Two equal plates, 38 mm apart, carry the jaw pivots of a robot's claw and guide the nut that closes them. Datum: midpoint between the pivots on the plate's inner face; x forward.

- Jaw pins of 16 mm at y = ±47.
- The claw's base has a flat with M6 threads at x = −97 and −66, y = ±22, and fixed 8 mm dowels at x = −81, y = ±22. Its flange begins at x = −111 and carries screw heads 5 mm high.
- A standard key, 8 × 7 × 32 mm, sits on the centreline from x = −59.5 to −27.5 and stands 3 mm proud of the inner face. The nut slides along it, and its rear end stops the nut.
- Gripping and carrying a 30 kg drum push each pivot rearward with up to 6 kN per plate.
- Wet, scraped and hosed down.
- 80 a year.

Paint would soon be scraped off here, so the plate is bare 304 stainless. The laser cuts the outline from 7.94 mm plate. Keyseat, dowel holes and pin holes are then finished in one set-up, because they set the jaws' places relative to the nut.

Two pivots bring 12 kN to the two dowels. Each hole bears 6 kN on 8 × 7.94 mm, which is about 95 MPa. At the 16 mm pins it is 47 MPa. The dowel holes have 0.03 mm of play, so the plate goes over both fixed dowels; the M6 screws clamp it.

The keyseat is 4 mm deep, so the 7 mm key stands out by 3 and half the plate's thickness remains behind it.

Round the pivots the outline has a radius of 21 mm, which leaves 13 mm beside the pins. The plate narrows to a waist of 58 mm, where the stress is about 28 MPa, and 34 between the front screw holes. Its rear edge at x = −104 clears the flange's screw heads by 2 mm.

The model, in CadQuery:

```python
"""Claw plate. Its inner face lies on z = 0."""

import math
import cadquery as cq

T8 = 7.94
CLEAR = {3: 3.4, 4: 4.5, 5: 5.5, 6: 6.6, 8: 9, 10: 11, 12: 13.5}  # ISO 273 medium
SLIP = 0.03  # a pair of dowels is pressed into one piece, and has this play in the plate that goes over it
CLAW_X = 485
KEYS = {4: (4, 2.5, 1.8), 6: (6, 3.5, 2.8), 8: (7, 4, 3.3)}  # DIN 6885 A: height, depth in shaft and in hub
PIN_D = 16
SPINDLE_END = 366
JAW_Y = 47
BASE_X = SPINDLE_END - CLAW_X
BASE_FLANGE = 8
GRIP_FACE = BASE_X - 3
SLOT_FLOOR = GRIP_FACE + 32
NUT_TRAVEL = (-3.5, 21)
NUT_REAR, NUT_HEEL, GUIDE_KEY = SLOT_FLOOR - NUT_TRAVEL[0], 6, (8, 32)
GUIDE_X = NUT_REAR + NUT_HEEL + NUT_TRAVEL[1]  # the keys' rear ends stop the nut as the jaws open
TONGUE_Y = 22
TONGUE_SCREWS, TONGUE_DOWELS = [(x, s * TONGUE_Y) for x in (-97, -66) for s in (-1, 1)], [(-81, -TONGUE_Y), (-81, TONGUE_Y)]


def polar(r, angle, about=(0, 0)):
    return about[0] + r * math.cos(math.radians(angle)), about[1] + r * math.sin(math.radians(angle))


def tangent_normal(a, b):
    """Direction, in degrees, of the outward normal of the line that wraps circles a and b (u, v, r); a negative r is a hollow."""
    angle = math.atan2(b[1] - a[1], b[0] - a[0]) - math.acos((a[2] - b[2]) / math.dist(a[:2], b[:2]))
    return math.degrees(angle) % 360


rear, (width, length) = BASE_X + BASE_FLANGE + 7, GUIDE_KEY
half = [(0, JAW_Y, 21), (-42, 45, -16), (rear + 4, 25, 4)]
normals = [0, tangent_normal(half[0], half[1]), tangent_normal(half[1], half[2]), 180]

# half of the outline, from the front edge round to the rear edge
profile = cq.Workplane("XY").moveTo(half[0][2], 0)
for (x, y, r), start, end in zip(half, normals, normals[1:]):
    profile = profile.lineTo(*polar(r, start, (x, y))).threePointArc(
        polar(r, (start + end) / 2, (x, y)), polar(r, end, (x, y))
    )

plate = (
    profile.lineTo(rear, 0)
    .mirrorX()
    .extrude(T8)
    .cut(
        cq.Workplane("XY")
        .center(GUIDE_X + length / 2, 0)
        .slot2D(length, width)
        .extrude(KEYS[width][1])
    )
)

for points, d in (
    ([(0, -JAW_Y), (0, JAW_Y)], PIN_D),
    (TONGUE_SCREWS, CLEAR[6]),
    (TONGUE_DOWELS, 8 + SLIP),
):
    plate = plate.cut(cq.Workplane("XY").pushPoints(points).circle(d / 2).extrude(T8))

result = plate
```
